Please design the left lever head of a crimping tool, 3,000 a year. It joins a jaw, the knee of a toggle and a tubular handle.

Datum: midway between the two jaw-tail pins, tool shut, y toward the jaws. The tail pin is at (-26, 0) and the knee pin at (0, 0.7). Both are 9.97 mm in diameter, are riveted over faces 26 mm apart, and pass through a mating eye 8 mm thick with a 10 mm radius. The jaw's eye has a pad reaching 12.5 mm from its pin.

The handle axis starts at (-27, -88) and runs down, 10° outward. Its tube is flattened to a bore of 25 × 8.5 mm, wide in the plane of motion, with an 8 mm cross pin 47 mm along.

Shut, this head must stop on the other lever's edge, between (8.0, -62.5) and (9.2, -81.5). The pins carry 10.6 kN. The hand gives 300 N, 299.5 mm along the handle.

A fork, an ear for the knee, a stop and a handle root in one piece suit investment casting. I use 42CrMo4, toughened to about 34 HRC.

The body is 22 mm thick and rises to 26 mm round the two pins, which gives walls of 8.9 mm there. One milled slot, 8.2 mm wide, takes both mating eyes with 0.2 mm of side play. Its sloping floor lies about 15 mm from the tail pin, clear of the jaw's pad. The 10 mm pin holes are ground in line through both walls and have a 0.5 mm lead-in at the rear.

The tang is 55 mm long and 25.06 × 8.56 mm, slightly tight in the tube. At its root the hand bends it by 300 × 299.5 = 90 N·m, or about 125 MPa.

An inward lug 16 mm thick lands on the other lever. With the hand still pulling it takes 300 × 383 / 72 = 1.6 kN.

The part in CadQuery (millimetres):

```python
"""Left head."""

import cadquery as cq

SIDE_PLAY = 0.2  # across the milled fork
LEAD_IN = 0.5  # at the mouths of the toggle's holes
TAIL_T = 8
TAIL_X = 26
EYE_R = 10
HEAD_T, BOSS_T, LUG_T = 22, 26, 16
EDGE_R = 1.5
FORK_W = TAIL_T + SIDE_PLAY
KNEE = (0, 0.7)  # 1.5 degrees past dead centre
SADDLE_Y = 4
TOGGLE_D = 10
SPLAY = 10  # degrees of each handle from the centre line
SHOULDER = (27, -88)
LEFT_TOP = [(-35.3, 0), (8.5, -3.5)]
LEFT_FLANK = (-3.5, -22)
LEFT_SHOULDER = (-16.5, 15.5)  # its corners, from the handle's axis
RIGHT_FLANKS = [(5.3, -19), (42.5, -12)]
RIGHT_SHOULDER = (-17.5, 15.5)
LUG_TOP, LUG_FOOT = -62.5, -81.5
LUG_ROOT = [(-13, -89), (-6, -84), (-4, -60.5), (-10, -46)]
LEFT_FLOOR = [(-45, -10), (15, -27)]  # of the fork
TUBE_D, TUBE_WALL = 22, 1.5
FLAT_W = 28
FLAT_T = 11.5
CROSS_PIN_AT, CROSS_PIN_D = 47, 8  # a grooved pin, flush with the flats, locks the tube on its tang
TANG_L, TANG_TIGHT = 55, 0.06
DOWN = cq.Location((0, 0, 0), (1, 0, 0), -90)  # lays a handle's -Z along -Y


def handle_place(side):
    """The shoulder of the left (-1) or right (1) head; the handle runs down its -Y."""
    return cq.Location((side * SHOULDER[0], SHOULDER[1], 0), (0, 0, 1), side * SPLAY)


def shoulder(side, corners):
    return [(handle_place(side) * cq.Location((x, 0, 0))).toTuple()[0][:2] for x in corners]


def stop_point(y):
    """On the inner edge of the right head, where the lug lands."""
    (ax, ay), (bx, by) = RIGHT_FLANKS[0], shoulder(1, RIGHT_SHOULDER)[0]
    return (ax + (bx - ax) * (y - ay) / (by - ay), y)


def round_corners(sketch, *corners):
    """Fillets the corner nearest to each (point, radius)."""
    for (x, y), radius in corners:
        sketch = sketch.reset().vertices(cq.NearestToPointSelector((x, y, 0))).fillet(radius)
    return sketch.reset()


def rounded_polygon(points, radii):
    return round_corners(cq.Sketch().polygon([*points, points[0]]), *zip(points, radii))


def cast_slab(outline, thickness):
    """A cast plate about Z = 0, with both rims rounded."""
    return (
        cq.Workplane("XY", origin=(0, 0, -thickness / 2))
        .placeSketch(outline)
        .extrude(thickness)
        .faces("<Z or >Z")
        .edges()
        .fillet(EDGE_R)
    )


def fillet_foot(body, radius):
    """Fillets around what stands on a flat side of the body, the rightmost if there are more."""
    root = body.faces("%PLANE").filter(lambda f: f.innerWires()).sort(lambda f: f.Center().x).last()
    return body.newObject(root.val().innerWires()[0].Edges()).fillet(radius)


def head_body(side, outline):
    """A head's slab with the flat tang on which the tube is swaged and pinned."""
    tang = (
        cq.Workplane("XY")
        .slot2D(FLAT_W - 2 * TUBE_WALL + TANG_TIGHT, FLAT_T - 2 * TUBE_WALL + TANG_TIGHT)
        .extrude(-TANG_L)
        .faces("<Z")
        .edges()
        .fillet(2)
    )
    body = cast_slab(outline, HEAD_T).union(tang.val().moved(handle_place(side) * DOWN))
    return fillet_foot(body, 0.8)


def left_casting():
    boss = (
        cq.Sketch()
        .push([(-TAIL_X, 0), KNEE])
        .circle(EYE_R)
        .reset()
        .polygon(
            [
                (-TAIL_X, -EYE_R),
                (KNEE[0], KNEE[1] - EYE_R),
                (KNEE[0], SADDLE_Y),
                (-TAIL_X, SADDLE_Y),
                (-TAIL_X, -EYE_R),
            ]
        )
        .clean()
    )
    boss = round_corners(boss, ((EYE_R - TAIL_X, SADDLE_Y), 4), ((-EYE_R, SADDLE_Y), 4))
    body = rounded_polygon([*LEFT_TOP, LEFT_FLANK, *shoulder(-1, LEFT_SHOULDER)[::-1]], [2, 2, 60, 2, 2])
    lug = rounded_polygon([*LUG_ROOT[:2], stop_point(LUG_FOOT), stop_point(LUG_TOP), *LUG_ROOT[2:]], [2, 10, 6, 5, 9, 2])
    casting = fillet_foot(head_body(-1, body).union(cast_slab(lug, LUG_T)), 1)
    return casting.union(cast_slab(boss, BOSS_T))


cross_hole = (
    cq.Workplane(cq.Plane(handle_place(-1)))
    .center(0, -CROSS_PIN_AT)
    .cylinder(TUBE_D + 1, CROSS_PIN_D / 2)
)
fork = (
    cq.Workplane("XY", origin=(0, 0, -FORK_W / 2))
    .polyline([*LEFT_FLOOR, (LEFT_FLOOR[1][0], 20), (LEFT_FLOOR[0][0], 20)])
    .close()
    .extrude(FORK_W)
)
underside = cq.Plane(origin=(0, 0, -BOSS_T / 2), xDir=(1, 0, 0), normal=(0, 0, -1))  # its y runs along -Y

head = (
    left_casting()
    .cut(cross_hole)
    .cut(fork)
    .copyWorkplane(cq.Workplane(underside))
    .pushPoints([(x, -y) for x, y in ((-TAIL_X, 0), KNEE)])
    .cskHole(TOGGLE_D, TOGGLE_D + 2 * LEAD_IN, 90)
)

result = head
```
